We need the door in the front of a forearm prosthesis socket. With it loose, the wrist bones slide past; strapped shut, it must bear on the slimmer arm behind them, so that a 222 N pull does not draw the stump out.

The socket's wall is 2.5 mm thick. It has a recess 25 × 95 mm, 1.2 mm deep, with 3.5 mm corners. Centred in that is a through opening of 21 × 91 mm. The bore behind is 49 × 54 mm, and the arm leaves up to 5 mm free at the front. A 32 mm webbing strap crosses outside, its middle 49.5 mm above the recess's lower edge. Its two outer seams, 19 mm apart, are free for attaching the flap, which must not get lost. Expect sweat and daily skin contact. We make 200 a year, each to its wearer's cast.

Every flap follows a different cast, so I sinter it in PA12 nylon powder and paint it; no tool would be used twice.

The outer lip is 24 × 94 mm and 1.2 mm thick. It fills the recess flush with 0.5 mm of play all round and overlaps the ledge by 1.5 mm, so the flap cannot fall inward. Behind it a 20 × 90 mm body passes through the opening, again with 0.5 mm of play, and continues the 2.5 mm wall.

Under the strap the body swells smoothly into a pad standing about 8 mm into the bore. It takes up the free space in front of the arm, so that strap tension goes into the stump behind the bones and not only into the ledge. Where the arm leaves the full 5 mm, a 5 mm pad would only just touch as the lip lands, and the ledge would take the tension. So each pad stands 3 mm more than the free space on its cast; this one is for the full 5 mm. FLAP_PAD is 1.5 times the pad's height, here 12. The swell fades out above and below, but not at the sides. Under the strap the body's long edge toward +x stands 3 mm into the bore, and left sharp it would dig into the skin. So I round the body's inner edges to 0.6 mm. I go no further, since only 1.3 mm of body stands behind the lip, growing to about 4 mm on that edge under the strap.

Four 2 mm holes, 14 mm apart across and 19 mm apart in height, lie on the strap's outer seams. The flap is sewn on there and comes away with the strap.

The part in CadQuery (millimetres):

```python
"""Entry flap. Heights run up from the wrist: the recess's lower edge lies at 26.5, the strap's middle at 76. The front of the arm faces -y."""

import math
import cadquery as cq

SHELL_WALL = 2.2
SHELL_SECTIONS = [(11, -25.5, 27, 26.5), (27, -28.5, 29.5, 31), (51, -30.5, 30, 33.5), (83, -33, 30.5, 34.5), (116, -35.5, 32, 37),
                  (155, -38, 34, 41), (180, -40, 36.5, 43), (200, -40.5, 38.5, 44), (220, -40.5, 41, 45.5), (260, -40.5, 43, 47)]
BRIM_FROM = 155  # above it the sections follow the trim line
BRIM = [235, 246, 251, 253, 254, 255, 257, 256, 243, 230, 217, 210, 207, 206, 211, 222]  # the socket's trim line, evenly round from +x
SOCKET_WALL, SOCKET_GAP = 2.5, 0.3
SEAT_X, SEAT_R, SEAT_FLANK = -0.5, 27, 5  # the oval that the strap lies on: two half rounds and two flanks
SOCKET_SECTIONS = [(7.5, -5, 5, 5), (8, -11, 11, 11), (14, -17.5, 17.5, 18.5), (25, -24.5, 24.5, 26.5), (35, -26.3, 26.3, 28.8), (45, -27, 26.5, 29.5),
                   *((h, SEAT_X - SEAT_R, SEAT_X + SEAT_R, SEAT_R + SEAT_FLANK / 2) for h in (54, 60, 76, 93, 103)), (122, -33, 29.5, 34.5)]
SOCKET_SWELL, SWELL_LENGTH = [(14, 2.4), (26, 0)], 2  # distance from the socket's screws and the cable housing's retainer, more wall: smooth swells, twice as long as wide
FLAP_X = -2.5
FLAP_W = 24
FLAP_FOOT = 27
FLAP_TOP = 121
FLAP_CORNER_R = 3
FLAP_LEDGE = 2
FLAP_LIP = 1.2
FLAP_EDGE_R = 0.6  # the body's edges toward the skin
FLAP_PAD, FLAP_PAD_HEIGHTS = 12, (60, 76, 93)  # 1.5 times the pad's height, which is the free space on the cast, here 5, and 3 more
SOCKET_SCREWS = [(245, 189), (320, 187), (57, 224), (135, 205)]  # angle round the arm, height
STRAP_W = 32
STRAP_HEIGHT = 60
SEAM_PITCH = 9.5
STITCH_HOLE, STITCH_PITCH = 2, 14  # in the flap
HOUSING_D = 3.5
HOUSING_LEAN = 6
RETAINER_AT = (-45, -6, 187)
RETAINER_T = 1.2
FRONT = range(9, 16)  # the net's columns that shape the front of the arm
SKIN_STEPS = 8  # steps along the skin from one net point to the next


def graded(table, height):
    """A size that runs straight between rows of height and size, and stays level beyond them."""
    height = min(max(height, table[0][0]), table[-1][0])
    (low, a), (high, b) = next(pair for pair in zip(table, table[1:]) if pair[1][0] >= height)
    return a + (b - a) * (height - low) / (high - low)


def swell(count):
    """How far a loop of so many net points stands outside its skin."""
    return 3 / (2 + math.cos(math.tau / count))


def arm_point(row, angle, scale=1):
    height, x0, x1, depth = row
    way_x, way_y = scale * math.cos(math.radians(angle)), scale * math.sin(math.radians(angle))
    flank = max(depth - (x1 - x0) / 2, 0) * bool(angle % 180)
    return cq.Vector((x0 + x1) / 2 + (x1 - x0) / 2 * way_x, (depth - flank) * way_y + math.copysign(flank, way_y), height)


def shell_row(height, inset=0):
    a, b = next(pair for pair in zip(SHELL_SECTIONS, SHELL_SECTIONS[1:]) if pair[1][0] >= height)
    _, x0, x1, depth = (p + (q - p) * (height - a[0]) / (b[0] - a[0]) for p, q in zip(a, b))
    return (height, x0 + inset, x1 - inset, depth - inset)


SCREW_PLACES = [arm_point(shell_row(height), angle) for angle, height in SOCKET_SCREWS]
RETAINER_PLACE = cq.Vector(
    (cq.Location(RETAINER_AT, (0, 1, 0), HOUSING_LEAN - 90) * cq.Location((0, 0, -HOUSING_D / 2 - RETAINER_T))).toTuple()[0]
)


def flap_prism(grow=0):
    """The flap's outline, so much larger, run out through the front of the arm."""
    return (
        cq.Workplane("XZ")
        .center(FLAP_X, (FLAP_FOOT + FLAP_TOP) / 2)
        .rect(FLAP_W + 2 * grow, FLAP_TOP - FLAP_FOOT + 2 * grow)
        .extrude(2 * SEAT_R)
        .edges("|Y")
        .fillet(FLAP_CORNER_R + grow)
    )


def socket_net():
    """The socket's skin: loops of net points, level ones and the first that climbs to the trim line."""
    count, inset = len(BRIM), SHELL_WALL + SOCKET_GAP
    level = [[row] * count for row in SOCKET_SECTIONS + [shell_row(BRIM_FROM, inset)]]
    climbing = [shell_row(BRIM_FROM + (top - BRIM_FROM) * 0.35, inset) for top in BRIM]
    return [[arm_point(row, k * 360 / count, swell(count)) for k, row in enumerate(section)] for section in level + [climbing]]


def socket_walls(pad=0):
    """The wall at each point of the socket's net; a pad swells it at the front, under the strap."""
    walls = []
    for loop in socket_net():
        walls.append([])
        for k, at in enumerate(loop):
            offsets = [at - place for place in (*SCREW_PLACES, RETAINER_PLACE)]
            nearest = min(math.hypot(v.x, v.y, v.z / SWELL_LENGTH) for v in offsets)
            padded = at.z in FLAP_PAD_HEIGHTS and k == 3 * len(BRIM) // 4
            walls[-1].append(SOCKET_WALL + graded(SOCKET_SWELL, nearest) + pad * padded)
    return walls


def smoothed(points):
    """Points along the even cubic B-spline that a line of net points controls."""
    curve = []
    for step in range((len(points) - 3) * SKIN_STEPS + 1):
        k = min(step // SKIN_STEPS, len(points) - 4)
        t = step / SKIN_STEPS - k
        weights = ((1 - t) ** 3, 3 * t**3 - 6 * t**2 + 4, -3 * t**3 + 3 * t**2 + 3 * t + 1, t**3)
        curve.append(sum((p * (w / 6) for p, w in zip(points[k:k + 4], weights)), cq.Vector()))
    return curve


def socket_core(depth):
    """All that lies behind the front of the socket's skin, moved inward by one depth, or at each net point by its own."""
    net, rows = socket_net(), []
    for i in range(2, len(net) - 1):
        row = []
        for k in FRONT:
            at = net[i][k]
            up, down = (net[j][k] - at for j in (i + 1, i - 1))
            ahead, behind = (net[i][j % len(BRIM)] - at for j in (k + 1, k - 1))
            normal = (up.normalized() - down.normalized()).cross(ahead.normalized() - behind.normalized())
            row.append(at + normal.normalized() * (depth[i][k] if isinstance(depth, list) else depth))
        rows.append(smoothed(row))
    skin = cq.Face.makeSplineApprox([smoothed(column) for column in zip(*rows)], tol=0.001, minDeg=3, maxDeg=8)
    return cq.Workplane(obj=cq.Solid.extrudeLinear(skin, cq.Vector(0, 2 * SEAT_R, 0)))


def socket_layer(prism, outer, inner):
    """The part of a prism that lies between two depths in the socket."""
    return prism.intersect(socket_core(outer)).cut(socket_core(inner))


body = socket_layer(flap_prism(-FLAP_LEDGE), FLAP_LIP / 2, socket_walls(FLAP_PAD))
# Of the two curved faces, the inner one reaches nearer to the arm's axis
body = body.faces("%BSPLINE").faces(">Y").edges().fillet(FLAP_EDGE_R)
lip = socket_layer(flap_prism(), 0, FLAP_LIP)

stitches = (
    cq.Workplane("XZ")
    .center(FLAP_X, STRAP_HEIGHT + STRAP_W / 2)
    .rarray(STITCH_PITCH, 2 * SEAM_PITCH, 2, 2)
    .circle(STITCH_HOLE / 2)
    .extrude(2 * SEAT_R)
)

result = body.union(lip).cut(stitches)
```
